- Carries the magnetic flux of one tooth in a twelve-tooth, ten-pole servo motor; the field alternates at up to 500 Hz.
- Datum: motor axis, with the tooth along y. Each piece takes 30° of the ring.
- Outside: a 54 mm aluminium frame bore grips the closed ring, hot-fitted. It must still grip at 90 °C.
- Inside: a rotor 29.2 mm across, with magnets 16.8 mm long in all.
- Round the tooth: a coil of 116 turns, 0.411 mm over the enamel, wound before the ring is closed, on 0.125 mm film.
- Neighbouring teeth must find their own alignment when the ring is closed.
- Torque on the whole ring: 2.23 N m peak.
- Handled as whole packs, each ended by a separate closing sheet. 112.8 million pieces a year.

At 500 Hz eddy currents call for thin, insulated sheet, so this is 0.35 mm M270-35A. Forty-seven of these and a closing sheet make 16.8 mm, the magnets' length.

Blanking is the only sensible process for such numbers, and the die also does the stacking. Two pegs, 1.2 mm across and pushed 0.2 mm through, press into the next sheet. They lie on the tooth's centre line, 18 and 25 mm from the axis.

The tooth is 4.4 mm wide. The yoke is 3 mm deep behind the tooth and 2.2 mm at the joints, half the tooth's width, since it carries roughly half of a tooth's flux each way. A 6 mm shoe spreads the field at the 30 mm bore, leaving a 0.4 mm running gap.

A tongue of 0.45 mm radius on one side enters a groove 0.02 mm larger on the next tooth and aligns the ring. The outside is made for 54.08 mm, so the frame grips by 0.08 mm cold and about half of that at 90 °C.

CAD program (FreeCAD, mm):

```python
"""Stator lamination."""

import math
import FreeCAD as App
import Part
from FreeCAD import Vector

TEETH = 12
SHEET = 0.35
PEG_D, PEG_H, PEG_PRESS, STATOR_PEGS = 1.2, 0.2, 0.02, ((0, 18), (0, 25))  # half-sheared pegs lock each sheet to the next
STATOR_D = 54
STATOR_SHRINK = 0.08
STATOR_BORE = 30
TOOTH_W, YOKE_AT, SHOE_W, SHOE_TIP, SHOE_ROOT = 4.4, 24, 6, 15.1, 15.7
TONGUE_AT, TONGUE_R, TONGUE_PLAY = 25.9, 0.45, 0.02
HALF_SLOT = 180 / TEETH


def tan(degrees):
    return math.tan(math.radians(degrees))


def polar(radius, degrees):
    return radius * math.cos(math.radians(degrees)), radius * math.sin(math.radians(degrees))


def segment_outline():
    """One tooth with its share of the yoke; the tooth lies along y."""
    outer, bore = (STATOR_D + STATOR_SHRINK) / 2, STATOR_BORE / 2
    flank = [polar(outer, 90 - HALF_SLOT), (YOKE_AT * tan(HALF_SLOT), YOKE_AT), (TOOTH_W / 2, YOKE_AT), (TOOTH_W / 2, SHOE_ROOT), (SHOE_W / 2, SHOE_TIP), (SHOE_W / 2, math.sqrt(bore**2 - SHOE_W**2 / 4))]
    flank = [Vector(x, y, 0) for x, y in flank]
    other = [Vector(-p.x, p.y, 0) for p in flank]
    edges = Part.makePolygon(flank).Edges
    edges.append(Part.Arc(flank[-1], Vector(0, bore, 0), other[-1]).toShape())
    edges += Part.makePolygon(other[::-1]).Edges
    edges.append(Part.Arc(other[0], Vector(0, outer, 0), flank[0]).toShape())
    return Part.Face(Part.Wire(edges))


def stator_sheet():
    flat = segment_outline().extrude(Vector(0, 0, SHEET))
    corners = [e for e in flat.Edges if e.BoundBox.ZLength > SHEET / 2 and abs(e.CenterOfMass.x) < SHOE_W / 2 + 0.1]
    flat = flat.makeFillet(SHEET / 2, corners)
    tongue = Part.makeCylinder(TONGUE_R, SHEET, Vector(*polar(TONGUE_AT, 90 + HALF_SLOT), 0))
    groove = Part.makeCylinder(TONGUE_R + TONGUE_PLAY, SHEET, Vector(*polar(TONGUE_AT, 90 - HALF_SLOT), 0))
    return flat.fuse(tongue).cut(groove).removeSplitter()


lamination = stator_sheet()
pegs = STATOR_PEGS

for x, y in pegs:
    lamination = lamination.cut(Part.makeCylinder(PEG_D / 2, PEG_H, Vector(x, y, 0)))
    lamination = lamination.fuse(Part.makeCylinder((PEG_D + PEG_PRESS) / 2, PEG_H, Vector(x, y, SHEET)))

result = lamination.removeSplitter()
Part.show(result)
```
